We need the conductor between a breaker pole's lower terminal and the carrier of its thermal release. It carries 4 A indoors; 2,000,000 a year.

Measure x outward from the carrier's face and y away from the rail, from mid-height of the terminal's slot (mm).

- Carrier: 6 wide, centred 1 left of the slot, seen from the terminal. Join it between y −8.2 and −4.8 only; above that it must bend freely for calibration. The case leaves 5.1 to the left.
- Case boss: 7 in diameter, at x 4.6, y −8.
- Partition: x 9.3 to 10.5, slot 7 x 1.1.
- Ledges under the outer end: x 19.1 to 20.5.
- Clamp cage between them: 8 long, 8.4 wide inside, corner radii 0.8. It presses a wire on top and a 4 wide comb pin underneath with 2,000 N.

A tug on the wire must not reach the carrier.

The clamp decides the outer half and the carrier the inner half. The part is 1 mm copper strip, trimmed in a progressive die, then tin plated for the clamped contacts. A slack copper braid is welded to its inner end.

Through slot and cage it is 6.8 mm wide. That is the flat between the cage's corner radii, 8.4 − 2 × 0.8, so it can lie flat on the cage's floor. Wire and comb pin squeeze it from both sides: 2,000 / (4 × 8) = 63 MPa under a full-length pin.

Behind the partition it widens to 10 mm. The 1.6 mm shoulder on each side catches the partition when the wire is pulled: a tug of 50 N presses on it with 50 / (2 × 1.5 × 1) = 17 MPa. With a shoulder on one side only, the tug would turn the strip about it.

The strip ends at x 5.5, and a slack copper braid of 1 mm² leads on to the carrier. The shoulders stand 0.1 mm off the partition, so that the strip drops into the case. A strip 8.4 mm wide that ran on to the carrier in two 45° bends would never close that gap: 50 N springs the 45° stretch, 4.8 mm high, by only 50 × √2 × 4.8³ / (3 × 120,000 × 0.7) = 0.03 mm, so the carrier would take it all. The braid has 9 mm free between its welds, across a gap of √(5.5² + 5.3²) = 7.6 mm, and is still slack when the shoulders bear.

The designer of the case is asked for a rib on each side behind the strip's end, so that it cannot slide inward: x 4.2 to 5.4, y −3 to 3, from the side wall to 3.5 from the middle of the slot. The braid passes between the two. Beside the shoulders the case must leave 5.1 to the right too.

The braid is welded to the carrier between y −7.8 and −4.8; solder would creep up its strands and stiffen it. It is 3 mm wide and 0.7 thick, and passes the boss with 1.1 − 0.7 = 0.4 mm to spare.

CAD program (CadQuery, mm):

```python
"""Load tongue, without the braid that is welded to its inner end and to the carrier.

X runs inward, towards the carrier, whose face is at X -19.7. Y runs away from the rail; mid-height of the slot is at Y 24.
Z runs to the right, seen from the terminal, from the middle of the slot.
"""

import cadquery as cq

PIN_PLAY = 0.1
TONGUE_V = 24
TONGUE_T = 1
TONGUE_TIP = 40
PARTITION = 29
CAGE_W = 8.4
CAGE_R = 0.8
TONGUE_W, TONGUE_NECK = CAGE_W - 2 * CAGE_R, PARTITION - PIN_PLAY  # it lies on the flat of the cage's floor
LOAD_FACE = -19.7
LOAD_W = 5
STRIP_END = LOAD_FACE - 5.5  # a slack braid leads on from here, so that no tug reaches the carrier


def flat(start, width):
    """A flat length of strip, from start to the inner end."""
    return cq.Workplane(origin=(start, TONGUE_V, 0)).box(
        STRIP_END - start, TONGUE_T, width, centered=(False, True, True)
    )


neck = flat(-TONGUE_TIP, TONGUE_W)
shoulders = flat(-TONGUE_NECK, 2 * LOAD_W)  # they catch the partition when the wire is pulled

result = neck.union(shoulders)
```
